- One board for both the top and the benches of a picnic table: twelve a table, 2,400 a year.
- Datum: mid-length and mid-width, on the underside.
- Room: 1,500 mm at least for three sitters, 2,000 mm at most for the paved bay. Boards lie side by side at a pitch of 86 mm; gaps must drain and stay under 8 mm.
- Supports: steel flanges, flat from 605 to 675 mm either side of the datum.
- Fixing: countersunk M8 bolts with 18 mm heads from above, at 622 mm either side and 20 mm either side of the centreline. Heads must not stand proud.
- At mid-length, a steel strip ties neighbours together with two 5 mm wood screws a board, 20 mm either side of the centreline, entering 27 mm from below.
- Loads: 1,000 N at mid-length shared by three boards, sagging 10 mm at most; 1,000 N on the end of one.
- Rain, sun and frost.

Sag sets the thickness. Pine 82 x 34 mm, sharing 1,000 N among three over 1,244 mm between bolts, sags 4.5 mm. At 22 mm thick it would sag about 17 mm.

A width of 82 mm on the 86 mm pitch leaves 4 mm to drain and swell. The length of 1,750 mm gives each sitter 583 mm. It leaves 200 mm beyond the flat of the support, where a person on the end causes 200 Nm, or 13 MPa; graded structural pine takes about 24.

The stock is planed, with 2 mm rounded edges, and crosscut. One jig places every hole, so all boards are interchangeable. The 8.5 mm bolt holes are countersunk to 18 mm for flush heads and sit 21 mm from the edges. The screw pilots are 3.3 mm wide and 28 mm deep, which leaves 6 mm of wood above them, so they do not open to the rain. Pressure treatment follows the drilling and so reaches the cut wood; a grey stain finishes it.

CAD program (FreeCAD, mm):

```python
"""Plank. Along x, underside on z = 0."""

import FreeCAD as App
import Part
from FreeCAD import Vector

LENGTH = 1750
PLANK_W, PLANK_T, PLANK_R = 82, 34, 2  # the sawn ends are eased by sanding
PLANK_GAP = 4  # drains the rain and lets the wood swell
PLANK_PITCH = PLANK_W + PLANK_GAP
BOLT_X, BOLT_PITCH, HEAD_D = 622, 40, 18
PLANK_HOLE = 8.5
PILOT_D = 3.3
PILOT_DEPTH = 28


def row(count, pitch):
    """Places at an even pitch, centred on zero."""
    return [(i - (count - 1) / 2) * pitch for i in range(count)]


def bolt_row(planks):
    """Places of the bolts or screws across a top or a bench."""
    return [y + dy for y in row(planks, PLANK_PITCH) for dy in row(2, BOLT_PITCH)]


PLANK_BOLTS = [(x, y) for x in (-BOLT_X, BOLT_X) for y in bolt_row(1)]

plank = Part.makeBox(LENGTH, PLANK_W, PLANK_T, Vector(-LENGTH / 2, -PLANK_W / 2, 0))
long_edges = [e for e in plank.Edges if e.BoundBox.XLength > LENGTH / 2]
plank = plank.makeFillet(PLANK_R, long_edges)

for x, y in PLANK_BOLTS:
    plank = plank.cut(Part.makeCylinder(PLANK_HOLE / 2, PLANK_T, Vector(x, y, 0)))
    # a 90 degree countersink is as deep as its radius
    plank = plank.cut(
        Part.makeCone(0, HEAD_D / 2, HEAD_D / 2, Vector(x, y, PLANK_T - HEAD_D / 2))
    )

# pilots for the batten's screws
for y in bolt_row(1):
    plank = plank.cut(Part.makeCylinder(PILOT_D / 2, PILOT_DEPTH, Vector(0, y, 0)))

result = plank
Part.show(result)
```
